Under each motor of a spraying drone hangs a nozzle on a stem. A short rigid pipe brings the liquid from the hose into the side of that stem.

Datum: the flat on the stem, from which the pipe stands out level.

- Stem: M10 x 1 thread, 9 mm deep.
- Hose fitting: M6 male thread, 6 mm long. It must seat between 30 and 42 mm from the flat, and be screwed in without turning the pipe in the stem.
- A hose caught in the crop pulls sideways with 100 N, at the fitting's end, 20 mm beyond its seat.
- Flow: 0.57 litres a minute at 2.76 bar; the pump's bypass opens at 5 bar.
- Pesticide and liquid fertiliser, inside and out.

Make 800 a year.

Pressure is no problem here; the snagged hose is. I turn the pipe from 6061 and anodise it against the spray.

It is 37 mm long outside the stem, so the pull acts 57 mm from the flat: 5.7 N m. The weakest section is the 8.4 mm neck behind the M10 thread. With a 4 mm bore its modulus is 55 mm³, so it sees 5,700 / 55 = 103 MPa and would bear about 15 N m before it yields. The thread is 5.5 mm long, or 7 mm with the neck, and the 13 mm body stops against the flat, which steadies the neck.

A 4 mm bore keeps the liquid below 1 m/s. The outer end is tapped M6, 8 mm deep, so the fitting seats before it bottoms. Two flats, 11 mm across and 8 mm long, take a spanner that holds the pipe while the fitting is tightened.

The model, in CadQuery:

```python
"""Inlet pipe, drawn upright: z = 0 is the stem's flat, and z runs out along the pipe. M10 x 1, whose neck bears 15 N m; a spanner holds its flats while the fitting is screwed in. Sealant keeps the spray off both threads."""

import cadquery as cq

PITCH = {3: 0.5, 4: 0.7, 6: 1.0, 8: 1.25}
LEAD_IN = 0.5
PORT_THREAD = 10
PORT_DEPTH = 8
INLET_D = 13
INLET_LENGTH = 37
INLET_THREAD = 7
INLET_BORE = 4
INLET_SPANNER, INLET_SPANNER_LENGTH = 11, 8


def half_section(points):
    """A turned piece's half section, as (radius, z)."""
    return cq.Workplane("XZ").polyline(points).close()


def tapped(workplane, d, depth):
    """Blind threads along z, with the core drilled two pitches further."""
    pitch = PITCH[d]
    return workplane.cboreHole(d - pitch, d, depth, depth + 2 * pitch)


INLET_OUTSIDE = [(4.3, -INLET_THREAD), (PORT_THREAD / 2, 0.7 - INLET_THREAD), (PORT_THREAD / 2, -1.5), (4.2, -1.5), (4.2, 0), (INLET_D / 2, 0),
                 (INLET_D / 2, INLET_LENGTH - LEAD_IN), (INLET_D / 2 - LEAD_IN, INLET_LENGTH)]

pipe = half_section([(INLET_BORE / 2, -INLET_THREAD), *INLET_OUTSIDE, (INLET_BORE / 2, INLET_LENGTH)]).revolve(360, (0, 0, 0), (0, 1, 0))
pipe = tapped(pipe.faces(">Z").workplane(origin=(0, 0, INLET_LENGTH)), 6, PORT_DEPTH)
pipe = (
    pipe.rarray(1, INLET_SPANNER + INLET_D, 1, 2)
    .rect(INLET_D, INLET_D)
    .cutBlind(-INLET_SPANNER_LENGTH)
)

result = pipe
```
